Two belt drives in each machine use the same stepper motor, and I want one bracket for both places: 600 a year.

Datum: the motor's axis at its mounting face. The motor stands above, shaft down, with a 22 mm pilot 2 mm high and four M3 threads on a 31 mm square. The pulley is 16 mm across and fills z -4.7 to -20.7, with its belt at z -16.

- Place one: a wall at y -28, facing the motor's axis. The belt runs along y, away from the wall.
- Place two: a beam whose face is at y -25.5 and faces away from the axis; its top is at z -22. The belt runs along x.

Both have M4 threads at x -8, z -28 and -40. Each belt needs about 3 mm of take-up and pulls 100 N. The motor weighs 0.28 kg.

The two supports differ by 2.5 mm and face opposite ways. An angle of 2.5 mm sheet fits both: its leg lies with the outer face on the wall, or with the inner face on the beam.

Take-up works the same way. The plate's motor holes are slots along y, which tension the belt in place one. The leg's M4 holes are slots along x, for place two. Each gives 3 mm. The pilot's hole is 23 mm wide and equally drawn out.

The plate is 42 mm wide, like the motor, and its underside clears the pulley by 2.2 mm. The belt pulls 16 mm below the plate's top, which bends the plate with 1,600 N·mm. At the motor's slots 36.7 mm³ are left, so that is 44 MPa. In place two the pull twists the leg: 2,675 / 87.5 = 31 MPa in shear.

Laser cutting makes all slots with the outline, and one bend finishes the shape. Zinc plating follows.

The model, in CadQuery:

```python
"""Motor bracket."""

import cadquery as cq

CLEAR = {2.5: 2.9, 3: 3.4, 4: 4.5, 5: 5.5, 6: 6.6, 8: 9, 10: 11}

MOTOR_PILOT = 22
MOTOR_SCREWS = (31, 31)
MOUNT_T, MOUNT_R, MOUNT_W, MOUNT_REACH, MOUNT_END, MOUNT_LEG, MOUNT_ADJUST = 2.5, 2, 42, 25.5, 21.5, 45, 3
MOUNT_SLOTS = [(-8, -28), (-8, -40)]

bracket = (
    cq.Workplane("YZ")
    .polyline([
        (MOUNT_END, 0),
        (-MOUNT_REACH - MOUNT_T, 0),
        (-MOUNT_REACH - MOUNT_T, -MOUNT_LEG),
        (-MOUNT_REACH, -MOUNT_LEG),
        (-MOUNT_REACH, -MOUNT_T),
        (MOUNT_END, -MOUNT_T),
    ])
    .close()
    .extrude(MOUNT_W / 2, both=True)
    .edges(cq.selectors.NearestToPointSelector((0, -MOUNT_REACH - MOUNT_T, 0)))
    .fillet(MOUNT_R + MOUNT_T)
    .edges(cq.selectors.NearestToPointSelector((0, -MOUNT_REACH, -MOUNT_T)))
    .fillet(MOUNT_R)
    .edges("(|Z and >Y) or (|Y and <Z)")
    .fillet(2)
)

# the slots tension the belt
pilot = (
    cq.Workplane("XY")
    .slot2D(MOTOR_PILOT + 1 + MOUNT_ADJUST, MOTOR_PILOT + 1, 90)
    .extrude(-MOUNT_T)
)
screws = (
    cq.Workplane("XY")
    .rarray(*MOTOR_SCREWS, 2, 2)
    .slot2D(CLEAR[3] + MOUNT_ADJUST, CLEAR[3], 90)
    .extrude(-MOUNT_T)
)
mount_slots = (
    cq.Workplane("XZ", origin=(0, -MOUNT_REACH, 0))
    .pushPoints(MOUNT_SLOTS)
    .slot2D(CLEAR[4] + MOUNT_ADJUST, CLEAR[4])
    .extrude(MOUNT_T)
)

result = bracket.cut(pilot).cut(screws).cut(mount_slots)
```
